- Gives a gear rack a true seat on the side of a long steel beam. Two per machine, 24 a year.
- The beam is an 80 × 160 mm tube with 12 mm corner radii. Its faces are as rolled, and it bends a little in welding.
- The rack is 3,300 mm long, 20 mm thick and 24 mm high, module 2, with its teeth down. Its back edge lies 12 mm below the beam's top.
- Its screws are M6, 10 mm below that back edge, 250 mm apart and 25 mm from the ends. They stick out 7 mm behind the rack.
- Two pinions run on the rack, a screwdriver head's and a gantry carriage's. Each drives with up to 2,200 N along it and presses it up with 800 N.
- The seat must run parallel to the carriages' rails over its whole length.

A rack screwed straight to the tube would follow every wave in its face, so it gets a seat that can be trued afterwards. Flat bar in S235, 20 mm wide, is sawn to 3,300 mm and welded on 8.5 mm thick, with 0.5 mm to grind off. Once the beam is straightened, the strip is ground in one clamping with the rail seats.

A width of 20 mm backs the rack from its rear edge to the roots of its teeth; only the teeth hang free. The strip's upper edge lies where the tube's corner radius ends, so it rests on flat metal.

The finished thickness of 8 mm holds the screws' 7 mm of thread without letting them touch the tube. Fourteen M6 holes at 250 mm are tapped through after grinding, in a jig. The core drill runs on 5 mm into the tube's 8 mm wall, which gives the tap's lead room to cut full thread through the strip. They share the two pinions' 4,400 N at about 310 N each.

The part in CadQuery (millimetres):

```python
"""Beam rack strip, drawn lying flat. z = 0 is its ground face, with the tube toward -z; +y points up on the beam, and y = 0 lies 22 mm below the beam's top."""

import cadquery as cq

STRIP_T = 8
RACK_STRIP_W = 20
BEAM_RAIL_L = 3300
RACK_HOLES = 250

length = BEAM_RAIL_L
width = RACK_STRIP_W
d = 6
count = int((length - 30) // RACK_HOLES) + 1

result = (
    cq.Workplane("XY")
    .rect(length, width)
    .extrude(-STRIP_T)
    .faces(">Z")
    .workplane(origin=(0, 0, 0))
    .rarray(RACK_HOLES, 1, count, 1)
    .hole(d)
)
```
